Each belt of a window cleaning robot reaches the glass through a 114 x 21.4 mm slot in the floor, under a hood that is open to 2.8 kPa of suction; this piece keeps room air from leaking in between hood and floor. The hood's rim, centred on the slot, measures 123.6 x 25 mm outside with 1.8 mm walls and stands 0.9 to 1.05 mm above the floor. On the floor, posts 6 mm across stand on the long axis 67.5 mm from the centre, and another stands 17 mm to one side of that axis; it gets wet, and 200,000 are needed a year.

The gap varies by 0.15 mm round the rim, so the seal must be soft enough to follow it. Closed-cell foam 1.5 mm thick is squeezed by 0.45 to 0.6 mm everywhere, and takes up hardly any water.

It is a flat frame, cut in one stroke on a steel-rule die. Its opening equals the floor's slot, so nothing hangs into the belt's way. Outside it measures 127 x 27.6 mm: the whole rim lies on foam, with 1.3 mm to spare along the sides and 1.7 at the ends. More would run into the posts, which leave only 0.3 mm at the side.

The foam is self-adhesive and stays in place on the floor while the hood is lowered on it.

The part in FreeCAD (millimetres):

```python
"""Track gasket."""

import FreeCAD as App
import Part
from FreeCAD import Vector

HOOD_L = 123.6
HOOD_W = 25
HOOD_WALL = 1.8
TRACK_SLOT = 114
BUSH_Z = HOOD_W / 2 - HOOD_WALL


def slab(outline, z0, z1):
    """An outline extruded from z0 to z1, without draft."""
    width, length, radius = outline
    box = Part.makeBox(width, length, z1 - z0, Vector(-width / 2, -length / 2, z0))
    corners = [e for e in box.Edges if abs(e.tangentAt(e.FirstParameter).z) > 0.9]
    return box.makeFillet(radius, corners)


GASKET_T, GASKET_OPENING = 1.5, (TRACK_SLOT, 2 * BUSH_Z, 2)
GASKET_OUTLINE = (HOOD_L + 3.4, 2 * BUSH_Z + 6.2, 2)

gasket = slab(GASKET_OUTLINE, 0, GASKET_T)
gasket = gasket.cut(slab(GASKET_OPENING, 0, GASKET_T))

result = gasket
Part.show(result)
```
